Under a small rover's chassis, a removable floor closes the middle of a channel 128 mm wide inside and carries two cased modules, each 36 mm square with M3 threads 24 mm apart along the channel: a 24 g cable junction at the centre and an 18 g network switch centred 44 mm behind it and 38 mm to the left. Four M3 standoffs end level with the floor's upper face, at 78.5 mm fore and aft and 33 mm to either side of the centre. Motor leads that move with the suspension rise into the channel 102 mm fore and aft of the centre and must stay free; the underside meets grit from the floor, and 40 are needed a year.

The modules weigh 42 g together, so the floor is a lid more than a structure. I make it from 1 mm 5052, laser-cut and anodised all over against scratches from grit.

Its length comes from the motor leads. At 180 mm it ends 12 mm short of them at each end and still reaches 11.5 mm past the standoffs. Its width of 120 mm leaves 4 mm to each channel wall, so it drops out without scraping. The corners have a 5 mm radius.

All eight holes are 3.4 mm: four for the standoffs, and two under each module. Both modules are screwed on from below, so they come down with the plate. That brings the plugs into the open, where a hand can reach them, instead of leaving them up inside the channel.

CAD program (build123d, mm):

```python
"""Belly plate."""

from build123d import *

CHASSIS_T = 2
CHASSIS_Y, SKIN_T = 66, 1
POSTS = [(x, y) for x in (-78.5, 78.5) for y in (-33, 33)]
JUNCTION_AT = (0, 0)
SWITCH_AT = (-44, 38)
MODULE_SCREWS = (-12, 12)
Z = Vector(0, 0, 1)
CUT = Mode.SUBTRACT


def belly_plate_outline():
    with BuildSketch() as plate:
        RectangleRounded(180, 2 * (CHASSIS_Y - CHASSIS_T) - 8, 5)
        with Locations(*POSTS, *((x + dx, y) for x, y in (JUNCTION_AT, SWITCH_AT) for dx in MODULE_SCREWS)):
            Circle(1.7, mode=CUT)
    return plate.sketch


sketch = belly_plate_outline()
thickness = SKIN_T

with BuildPart() as plate:
    extrude(sketch, amount=thickness, dir=Z)

result = plate.part
```
